A gantry's drive sits on a sliding plate, so that its pinion can be moved toward the rack until the play is right. This part holds the screw that does the pushing.

- The carriage plate is 15 mm thick. Its upright edge has two M5 threads at mid-height, 16 mm apart.
- The drive's plate, 12 mm thick, lies on top of it. Its edge is set back 6.2 mm from the carriage's edge and moves 1 mm either way.
- An M6 x 20 hexagon screw with a lock nut pushes against the middle of that edge, 13.5 mm above the M5 threads and midway between them.
- If the drive's clamping screws slip, the pinion pushes back with up to 850 N.
- For service the drive slides back 4.5 mm and lifts out. Nothing may then stand in its way, and hand tools must do.
- 90 a year, for a dusty workshop.

Everything lies in one upright plane: two screws below and one push screw above. A flat tab is therefore enough, with no bend.

It is 34 mm wide and 28 mm high. That reaches from the carriage plate's underside to just above the drive's plate. The two lower holes are 5.5 mm for the M5 screws, and the upper one is tapped M6 on the push screw's axis. At 6.35 mm thick, the tab gives the M6 about six turns of thread, and the lock nut takes out the play.

The push tries to bend the tab outward over the M5 screws. With 850 N on a 13.5 mm lever and 23 mm of steel left beside the two holes, the stress is about 74 MPa, well inside what S235 bears.

The outline is laser cut, the holes are finished in a jig, and the tab is tumbled and zinc plated. Its inner face lies 6.2 mm behind the drive's plate, so once the push screw is backed out, the drive has its 4.5 mm.

CAD program (CadQuery, mm):

```python
"""Push tab, drawn lying flat: y is up when it is fitted, and z = 0 is the face against the carriage plate.
The origin is the middle of the outline, 6.5 mm above the M5 screws."""

import cadquery as cq

CLEAR = {4: 4.5, 5: 5.5, 6: 6.6, 8: 9.0, 10: 11.0, 12: 13.5}  # ISO 273 medium
BLOCK_H = 30
PLATE_T = 15
PLATE_CORNER = 3
PLATE_TOP = BLOCK_H + PLATE_T
DRIVE_PLATE_T = 12
TAB_W, TAB_H, TAB_T, TAB_BOLTS = 34, 28, 6.35, 16  # push tab that sets the backlash
SIDE_HOLE_Z = BLOCK_H + PLATE_T / 2
PUSH_Z = PLATE_TOP + DRIVE_PLATE_T / 2


def row(pitch, count, middle=0):
    return [middle + (k - (count - 1) / 2) * pitch for k in range(count)]


TAB_SCREW_V = SIDE_HOLE_Z - BLOCK_H - TAB_H / 2
TAB_PUSH_V = PUSH_Z - BLOCK_H - TAB_H / 2
width = TAB_W
length = TAB_H
thickness = TAB_T
radius = PLATE_CORNER
holes = [(CLEAR[5], [(u, TAB_SCREW_V) for u in row(TAB_BOLTS, 2)]), (6, [(0, TAB_PUSH_V)])]

plate = (
    cq.Workplane("XY")
    .box(width, length, thickness, centered=(True, True, False))
    .edges("|Z")
    .fillet(radius)
)
for d, points in holes:
    plate = plate.cut(cq.Workplane("XY").pushPoints(points).circle(d / 2).extrude(thickness))

result = plate
```
